This is the body of an 11 kW servo motor. It holds the stator and sheds its heat. Distances run from its flange end, along the axis.
- End shields butt at 0 and 447 mm. Each has a register of 171 j6, 8 long, with an O-ring.
- Stator: 170 across, from 122 to 362. It must hold 300 N m at 110 °C.
- Four M8 tie rods on a 195 circle, the first 54.5° from horizontal.
- Four M12 screws on a 215 circle at 45°, with 24 mm washers, tightened from behind the flange.
- An 8 mm pin, 94 below the axis, stands 8 out of the front shield.
- On top: connectors at 83 (four M4, 32 square) and 416 (four M3, 22.6 square), both with leads from inside; an M5 earth screw; an M8 lifting eye for 85 kg.
- 1.6 kW of heat, with air at 40 °C blown along the outside from the far end.
- Bed 120 below the axis.
- 1,000 a year.

Long grooves for air and a constant bore suit an extrusion, here in 6063-T6. The section is 204 mm square with 36 grooves, about 0.8 m² of surface, and some 6 mm of wall between them and the stator. Open corner channels of 12.5 mm radius let the M12 washers in.

The raw bore is 166 mm. A 5 mm land of it stays as the stator's shoulder. The stator enters from the fan end, through a 170.7 mm bore, into a seat of 169.75 mm. That is 0.25 mm of shrink. Aluminium outgrows steel by 0.0019 mm/K here, so 0.08 mm is left at 110 °C: about 2 MPa, good for over 3,000 N m at a friction of 0.15.

Seat and both 171 mm registers are bored in one holding, which keeps the rotor central. The ribs are bevelled 5 mm deep at the fan end, where the air comes over them. The earth screw sits in a 9 mm deep pocket under the front connector. Two blind M6 holes are also on top.

CAD program (build123d, mm):

```python
"""Housing, built from its flange end at z = 0, with z toward the fan and y upward.

Names that end in _Z or _ZS are stations from the flange's front face, which lies FLANGE_T before that end."""

import math
from build123d import *

PITCH = {3: 0.5, 4: 0.7, 5: 0.8, 6: 1, 8: 1.25, 12: 1.75}
CLEARANCE = {3: 3.4, 4: 4.5, 5: 5.5, 8: 9}
LEAD_IN = 0.5
FLANGE_T = 18
TIE_PCD, TIE_ANGLE = 195, 54.5  # M8 tie rods
REGISTER_D = 171
TORQUE_PIN_AT, TORQUE_PIN_D, TORQUE_PIN_L, TORQUE_PIN_PLAY = (0, -94), 8, 16, 0.3  # clocks the housing and backs its friction at peak torque
HOUSING, HOUSING_L = 204, 447
CHANNEL_ROOT, CHANNEL_MOUTH, CHANNEL_R = 58, 70, 12.5  # corner channels, for M12 mounting screws with ISO 7089 washers
LIP_TIP, LIP_FLUTE = 67, (63.7, 66)
SIDE_GROOVES = [(2.2, 8.5, 91), (10.9, 17.8, 90), (20.2, 27.2, 88), (29.6, 36.6, 86), (41, 47, 84), (51.5, 61.5, 88)]  # from, to, floor
TOP_GROOVES = [(28.5, 34, 88), (38.5, 47.6, 82), (50, 61.5, 88)]
RIB_TIP_R = 0.7
RIB_RELIEF, RIB_RELIEF_ANGLE = 5, 30  # the ribs are bevelled at the fan end, where the air comes out over them
RAW_BORE, STOP_L = 166, 5  # as extruded; a land of it stays as the stator's shoulder
CAVITY_D, REGISTER_L = 170.7, 10  # the bore before and behind the stator, and the length of it that is sized for a shield
POWER_Z, POWER_HOLE, POWER_HOLE_AT = 101, 22, -5
EARTH_POCKET_D, EARTH_POCKET_DEEP, EARTH_AT = 33, 9, 11.5  # under the power receptacle, with the M5 earth screw in its floor
FEEDBACK_Z, FEEDBACK_HOLE = 434, 18
EYE_Z, EYE_MOUTH = 268, 10
EYE_THREAD, EYE_DEEP, EYE_DRILLED = 8, 13.5, 15.5  # blind, for the 13 long shank of a DIN 580 M8 eye bolt (140 kg)
BLANK_X, BLANK_ZS, BLANK_DEEP, BLANK_MOUTH = 11, (34, 70), 10.5, 8  # M6, blind and plugged
SHEET, SHEETS = 0.5, 480
CORE_Z, CORE_L = 140, SHEETS * SHEET
STATOR_D = 170
STATOR_SHRINK = 0.25  # the housing goes on at 200 C; it outgrows the stack by 0.002 a kelvin, and still grips by 0.08 at 110 C
STATOR_SEAT_D = STATOR_D - STATOR_SHRINK  # the stack is a standard size, so the interference comes off the housing's bore
POWER_PLUG = dict(flange=40, thick=4, holes=32, screw=4, column=37, collar=13, axis=35, barrel=43, reach=45, thread=40, nose=12, swivel=16, bore=28, pins=6)  # M40 x 1.5
FEEDBACK_PLUG = dict(flange=28, thick=3, holes=22.6, screw=3, column=24, collar=8, axis=28, barrel=25, reach=26, thread=23, nose=13, swivel=-8, bore=FEEDBACK_HOLE, pins=12)  # M23 x 1
PLUG_TAP_DEEP = 8.5
EARTH_LUG = dict(screw=5, palm=9.5, thick=1.2, tube=5.5, barrel=11, reach=8.5)
UP = (Align.CENTER, Align.CENTER, Align.MIN)
DOWN = (Align.CENTER, Align.CENTER, Align.MAX)
CUT = Mode.SUBTRACT


def slope(degrees):
    return math.tan(math.radians(degrees))


def core_d(thread):
    """The tap drill, to a tenth."""
    return math.floor((thread - PITCH[thread]) * 10 + 0.51) / 10 if thread != 12 else 10.2


def drilled_depth(thread, deep):
    return deep + 3 * PITCH[thread]


def tap_hole(thread, deep):
    """A blind tapped hole at each current location, along its -z."""
    Cylinder(thread / 2, deep, align=DOWN, mode=CUT)
    Cylinder(core_d(thread) / 2, drilled_depth(thread, deep), align=DOWN, mode=CUT)


def half_section(points, rounded=(), radius=0):
    """A section (radius, z) to revolve; the corners listed in rounded get the radius."""
    with BuildSketch(Plane.XZ) as section:
        with BuildLine():
            Polyline(*points, close=True)
        make_face()
        if rounded:
            fillet([v for v in section.vertices() if any(math.dist((v.X, v.Y), p) < 1e-6 for p in rounded)], radius)
    return section.sketch


def four_ways(x, y):
    """A point and its three quarter turns."""
    return [(x, y), (-y, x), (-x, -y), (y, -x)]


def octagon(across, flat):
    return [p for pair in zip(four_ways(across / 2, flat / 2), four_ways(flat / 2, across / 2)) for p in pair]


def flutes(across, flute):
    """A V-groove beside each of a profile's eight lips."""
    with Locations(octagon(across, sum(flute))):
        Rectangle(*[(flute[1] - flute[0]) / math.sqrt(2)] * 2, rotation=45, mode=CUT)


def grooves(table):
    """The grooves between the ribs of two opposite sides."""
    with BuildSketch() as sketch:
        for start, end, floor in table:
            with GridLocations(HOUSING, start + end, 2, 2):
                SlotOverall(HOUSING - 2 * floor, end - start)
    return sketch.sketch


def housing_profile():
    """The extruded section."""
    half = HOUSING / 2
    with BuildSketch() as channel:
        Polygon((CHANNEL_ROOT, CHANNEL_ROOT), (half, CHANNEL_MOUTH), (half, half), (CHANNEL_MOUTH, half), align=None)
        fillet(channel.vertices().sort_by(Axis.X)[0], CHANNEL_R)
    with BuildSketch() as profile:
        Rectangle(HOUSING, HOUSING)
        Rectangle(*[(half + LIP_TIP) * math.sqrt(2)] * 2, rotation=45, mode=Mode.INTERSECT)
        with PolarLocations(0, 4):
            add(channel.sketch, mode=CUT)
        flutes(HOUSING, LIP_FLUTE)
        add([grooves(SIDE_GROOVES), Rot(0, 0, 90) * grooves(TOP_GROOVES)], mode=CUT)
        fillet([v for v in profile.vertices() if max(abs(v.X), abs(v.Y)) > half - 0.01], RIB_TIP_R)
        Circle(RAW_BORE / 2, mode=CUT)
        with PolarLocations(TIE_PCD / 2, 4, TIE_ANGLE):
            Circle(CLEARANCE[8] / 2, mode=CUT)
    return profile.sketch


def upward(r, z, x=0):
    """A place that far over the axis, z upward and y toward the flange."""
    return Location((x, r, z), (-90, 0, 0))


def on_top(z, x=0, origin=0):
    """A place on the housing's top strip."""
    return upward(HOUSING / 2, z - origin, x)


def rib_relief():
    """The wedge that is milled off one side at the fan end."""
    half, past = HOUSING / 2, RIB_RELIEF + 1
    wedge = half_section([(half - RIB_RELIEF, HOUSING_L), (half + 1, HOUSING_L), (half + 1, HOUSING_L - past / slope(RIB_RELIEF_ANGLE))])
    with BuildPart() as relief:
        extrude(wedge, half, both=True)
    return relief.part


core0, core1, r, cavity = CORE_Z - FLANGE_T, CORE_Z + CORE_L - FLANGE_T, REGISTER_D / 2, CAVITY_D / 2
mouth = [(0, 0), (r + 2 * LEAD_IN * slope(30), 0), (r, 2 * LEAD_IN), (r, REGISTER_L), (cavity, REGISTER_L)]  # with a lead-in for the O-ring
relief = rib_relief()
with BuildPart() as housing:
    extrude(housing_profile(), HOUSING_L)
    with PolarLocations(0, 4):
        add(relief, mode=CUT)
    # registers, and the seat that the stator enters from the fan end
    revolve(half_section([*mouth, (cavity, core0 - STOP_L), (0, core0 - STOP_L)]), Axis.Z, mode=CUT)
    revolve(half_section([*((x, HOUSING_L - z) for x, z in mouth), (cavity, core1 + 3), (STATOR_SEAT_D / 2, core1 + 1), (STATOR_SEAT_D / 2, core0), (0, core0)]), Axis.Z, mode=CUT)
    for z, plug in ((POWER_Z, POWER_PLUG), (FEEDBACK_Z, FEEDBACK_PLUG)):
        with Locations(on_top(z, origin=FLANGE_T)):
            with GridLocations(plug["holes"], plug["holes"], 2, 2):
                tap_hole(plug["screw"], PLUG_TAP_DEEP)
    # ways for the leads, the earth pocket and its M5 hole
    for z, d, deep in ((FEEDBACK_Z, FEEDBACK_HOLE, HOUSING / 4), (POWER_Z + POWER_HOLE_AT, POWER_HOLE, HOUSING / 4),
                       (POWER_Z, EARTH_POCKET_D, EARTH_POCKET_DEEP), (POWER_Z + EARTH_AT, EARTH_LUG["screw"], HOUSING / 4)):
        with Locations(on_top(z, origin=FLANGE_T)):
            Cylinder(d / 2, deep, align=DOWN, mode=CUT)
    with Locations(on_top(EYE_Z, origin=FLANGE_T)):
        Cylinder(EYE_THREAD / 2, EYE_DEEP, align=DOWN, mode=CUT)
        Cylinder(core_d(EYE_THREAD) / 2, EYE_DRILLED, align=DOWN, mode=CUT)
        Cone(0, EYE_MOUTH / 2, EYE_MOUTH / 2, align=DOWN, mode=CUT)
    with Locations([on_top(z, BLANK_X, FLANGE_T) for z in BLANK_ZS]):
        tap_hole(6, BLANK_DEEP)
        Cone(0, BLANK_MOUTH / 2, BLANK_MOUTH / 2, align=DOWN, mode=CUT)
    with Locations(TORQUE_PIN_AT):
        Cylinder((TORQUE_PIN_D + TORQUE_PIN_PLAY) / 2, TORQUE_PIN_L / 2 + 1, align=UP, mode=CUT)

result = housing.part
```
